- Job: the middle of a servo motor's frame. It holds the stator, joins the two end parts and passes on about 70 W of heat.
- Datum: front end face. The rear end face is 89 mm behind it.
- End parts: each has a 69.97 mm spigot, 4 mm long, with a 70 × 1 O-ring at its root. Four M4 screws on an 82.5 mm circle, at 33° and every 90° as seen from the rear, reach up to 8.6 mm into each end.
- Stator: steel core, 70.10 to 70.19 mm across and 55 long, inserted from the rear; its front face lies at 24 mm. In front of it is a 68 mm insulator with a tab at the top, 2.7 wide, reaching 34.75 from the axis. The tab must set the angle.
- Loads: 4.8 N·m on the core, still held at 100 °C; 128 N across at the rear end.
- Keep clear: 10 mm screw heads at the front, on a 90 mm circle at 45° and every 90°.
- 10,000 a year.

Everything except the bores and threads has one section along the whole length, so I extrude it in 6063-T6, which also conducts heat well. Four 8 mm ribs carry 3.3 mm screw ports, tapped M4 for 12 mm at each end. They pass the neighbouring screw heads with 0.8 to spare.

The tube is 76 outside. Boring to 70 leaves a 3 mm wall and 0.08 to 0.19 of interference on the core. About 0.02 remains at 100 °C, enough for some 60 N·m with friction of 0.1.

The extruded 68.6 bore stays between 5 and 24 mm, so its rear edge is the core's stop. A 3 mm groove reaches 34.9 from the axis. Boring to a 35 radius removes it everywhere except in this shoulder, where the tab needs it. Chamfers of 1.4 at both mouths house the O-rings.

The part in build123d (millimetres):

```python
"""Housing."""

import math
from build123d import *

SPIGOT_L = 4
BODY_SEAL_CHAMFER = 1.4  # the chamfers at both mouths squeeze the O-rings 18 % and are 80 % full
TAP_DRILL = {3: 2.5, 4: 3.3, 5: 4.2, 12: 10.5, 16: 14.5}
FLANGE_T = 7
TIE_CIRCLE = 82.5  # the screws that hold flange and bracket to the housing
TIE_ANGLE = 33
BODY_D = 76
HOUSING_L = 89
HOUSING_BORE = 70
HOUSING_RAW_BORE = 68.6  # as extruded; its end stops the stator
STATOR_KEY_W, STATOR_KEY_R = 3, 34.9  # an extruded groove that boring leaves in the shoulder; it clocks the stator
RIB_D = 8
RIB_FILLET = 1.5
RIB_THREAD_L = 12
STACK_Z = 31
INSULATOR_D = 68
UP = (Align.CENTER, Align.CENTER, Align.MIN)


def polar(r, angle):
    return r * math.cos(math.radians(angle)), r * math.sin(math.radians(angle))


def circle_of(d, count, start):
    return [polar(d / 2, start + 360 * k / count) for k in range(count)]


def outline(points, plane=Plane.XY):
    """A closed outline; a third number rounds that corner."""
    with BuildSketch(plane) as sketch:
        with BuildLine():
            Polyline(*[p[:2] for p in points], close=True)
        make_face()
        for x, y, r in (p for p in points if len(p) == 3):
            fillet(sketch.vertices().sort_by_distance((x, y, 0))[0], r)
    return sketch.sketch


def section(points):
    return outline(points, Plane.XZ)


def lugged(d, lug_d, circle, angle, pad=None):
    """A circle with four lugs, and perhaps a pad (reach, width, angle), all blended in."""
    with BuildSketch() as sketch:
        Circle(d / 2)
        with PolarLocations(circle / 2, 4, angle):
            Circle(lug_d / 2)
            Rectangle(lug_d, lug_d, align=(Align.MAX, Align.CENTER))
        if pad:
            Rectangle(*pad, align=(Align.MIN, Align.CENTER))
        fillet([v for v in sketch.vertices() if abs(math.hypot(v.X, v.Y) - d / 2) < 0.01 and min(abs(v.X), abs(v.Y)) > 0.01], RIB_FILLET)
    return sketch.sketch


TIE_HOLES = circle_of(TIE_CIRCLE, 4, TIE_ANGLE)
HOUSING_FRONT_CUT = [(HOUSING_BORE / 2 + BODY_SEAL_CHAMFER, 0), (HOUSING_BORE / 2, BODY_SEAL_CHAMFER), (HOUSING_BORE / 2, SPIGOT_L + 1),
                     (HOUSING_RAW_BORE / 2, SPIGOT_L + 1)]
HOUSING_REAR_CUT = [(HOUSING_BORE / 2 + BODY_SEAL_CHAMFER, HOUSING_L), (HOUSING_BORE / 2, HOUSING_L - BODY_SEAL_CHAMFER), (HOUSING_BORE / 2, STACK_Z - FLANGE_T),
                    (HOUSING_RAW_BORE / 2, STACK_Z - FLANGE_T)]


def housing_outline():
    return lugged(BODY_D, RIB_D, TIE_CIRCLE, TIE_ANGLE)


def stator_key(play=0.0):
    """The outline of the groove at the top of the housing's bore; with play, of the tab that enters it."""
    half, foot, top = STATOR_KEY_W / 2 - play, INSULATOR_D / 2 - 1, STATOR_KEY_R - play
    return outline([(half, foot), (half, top, 0.4), (-half, top, 0.4), (-half, foot)])


with BuildPart() as housing:
    extrude(housing_outline(), HOUSING_L)
    revolve(section([(0, 0), *HOUSING_FRONT_CUT, *HOUSING_REAR_CUT[::-1], (0, HOUSING_L)]), mode=Mode.SUBTRACT)
    extrude(stator_key(), HOUSING_L, mode=Mode.SUBTRACT)
    with Locations(*TIE_HOLES):
        Hole(TAP_DRILL[4] / 2)  # screw ports
    with Locations(*[(x, y, z) for x, y in TIE_HOLES for z in (0, HOUSING_L - RIB_THREAD_L)]):
        Cylinder(4 / 2, RIB_THREAD_L, align=UP, mode=Mode.SUBTRACT)  # M4

result = housing.part
```
